This link joins the elbow of a robot arm to its wrist and keeps the two clocked to each other. A 4 mm lead runs through it.

Datum: the elbow socket's mouth, z toward the wrist.
- Two equal sockets face each other, with mouths at z = 0 and z = 250: bore 65 mm, 11 mm deep.
- Each has eight radial holes for M3 screws, 5 mm inside its mouth, at 22.5° and every 45°.
- Each has a slot for a 3 mm radial pin, centred 4 mm inside the mouth: at +45° in the elbow, at −45° in the wrist.
- A rubber ring and a hose strap, both made for a 70 mm tube, sit on the outside.
- Load: 140 N at the treatment head, up to 0.52 m from the elbow socket, gives 73 N m of bending; allow 35 N m of twist.
- Painted white to match the arm. 100 a year.

Strength isn't the problem here; the threads are. The link is drawn 6061-T6 tube, 70 mm outside as ring and strap ask, with a spigot turned on each end.

The spigots are 64.94 mm, 0.06 mm under the sockets, and 10 mm long. Their shoulders lie 250 mm apart and set the length between the joints. With a 6 mm wall the bore is 58 mm, and the spigot keeps (64.94 − 58) / 2 = 3.5 mm for eight M3 threads. A 4 mm wall would leave 1.5 mm, three turns of thread.

At the spigot, less the threads' holes, the section modulus is about 8,500 mm³, so 73 N m gives 9 MPa.

A reamed hole at each end, at +45° and −45°, takes a pressed 3 mm pin that stands into the socket's slot. The pins clock elbow and wrist; the screws hold.

Spigots, shoulders and holes are masked before painting: a coat of 0.05 mm would add 0.1 mm to a spigot's diameter, and it has only 0.06 mm of play.

The part in OpenSCAD (millimetres):

```openscad
// Forearm tube.

$fn = 192;

FOREARM = 376;
KEY_ANGLE = 45;  // a radial pin clocks each spigot, in a slot under the band
KEY_Z = 4;

// the small joint's socket
branch_len = 54;
band = 10;
socket = 65;
socket_play = 0.06;
socket_m = 3;
socket_n = 8;
pin = 3;
spigot = socket - socket_play;

FORE_TUBE = 70;
FORE_WALL = 6;
ELBOW_BRANCH = 72;
FORE_TUBE_END = FOREARM - ELBOW_BRANCH - branch_len;

eps = 1;

// In the frame of the elbow's socket.
module forearm_profile() {
    r = spigot / 2;
    bore = FORE_TUBE / 2 - FORE_WALL;
    start = -band;
    end = FORE_TUBE_END + band;
    polygon([
        [bore, start], [r - 1, start], [r, start + 1], [r, 0],
        [FORE_TUBE / 2, 0], [FORE_TUBE / 2, FORE_TUBE_END],
        [r, FORE_TUBE_END], [r, end - 1], [r - 1, end], [bore, end]
    ]);
}

// A radial hole through the wall of a spigot.
module wall_hole(d, angle, z) {
    inner = FORE_TUBE / 2 - FORE_WALL - eps;
    rotate([0, 0, angle])
        translate([inner, 0, z])
            rotate([0, 90, 0])
                cylinder(d = d, h = spigot / 2 + eps - inner);
}

// For a spigot's radial pin; way_in is -1 where the spigot points up the piece's z.
module key_hole(shoulder, way_in = 1) {
    // Reamed for a dowel: P7, where it is pressed.
    wall_hole(pin - 0.02, way_in * KEY_ANGLE, shoulder - way_in * KEY_Z);
}

module spigot_holes(shoulder) {
    for (k = [0 : socket_n - 1])
        wall_hole(socket_m, (k + 0.5) * 360 / socket_n, shoulder - band / 2);
}

module forearm_holes() {
    for (shoulder = [0, FORE_TUBE_END + band])
        spigot_holes(shoulder);
    key_hole(0);
    key_hole(FORE_TUBE_END, -1);
}

difference() {
    rotate_extrude() forearm_profile();
    forearm_holes();
}
```
